On top of a kiosk a small plastic holder is screwed down over a card reader. Disinfectant is wiped round it many times a day and must not reach the reader or the openings below it. Datum: middle of the reader, on the steel roof.

1. The holder's floor comes to rest 6 mm above the roof.
2. Keep dry the reader, 30 x 18 mm, its 12 x 8 lead hole, and two 7.5 mm screw bosses at x = ±20, y = -1.
3. The holder's skirt leaves 59.3 x 31.3 mm of room, centred at y = -1.
4. The seal must stay in place while the holder is lowered onto it.
5. It must come away when the holder is replaced.
6. 600 a year.

A flat ring cut from closed-cell EPDM foam does this with no groove in either neighbour. Open cells would soak up the disinfectant. I take it 8 mm thick, so the holder squeezes it by a quarter, to 6 mm. That takes up unevenness in roof and holder without two small screws having to fight it. An adhesive back holds it on the roof.

The inside is 49 x 19 mm. It clears the bosses by 0.75 mm and the reader by 0.5, so both screws and the lead hole are within the sealed area. The outside is 59 x 29 mm and just fits the skirt. That leaves a ring 5 mm wide everywhere. Its outer corners are rounded to 3 mm.

CAD program (CadQuery, mm):

```python
"""Holder seal. Closed-cell foam, stuck on the roof round the reader and the holder's screws."""

import cadquery as cq

FOAM = {"screen": 3, "duct": 6, "holder": 8, "eye": 10}  # as cut; each is squeezed by a quarter to a third
HOLDER_SEAL = ((59, 29), (49, 19))  # outside and inside


def panel(width, height, t, radius=2):
    """A flat blank with round corners, lying on z = 0."""
    return cq.Workplane("XY").rect(width, height).extrude(t).edges("|Z").fillet(radius)


def gasket(outer, inner, t):
    return panel(*outer, t, 3).cut(panel(*inner, t, 1))


result = gasket(*HOLDER_SEAL, FOAM["holder"])
```
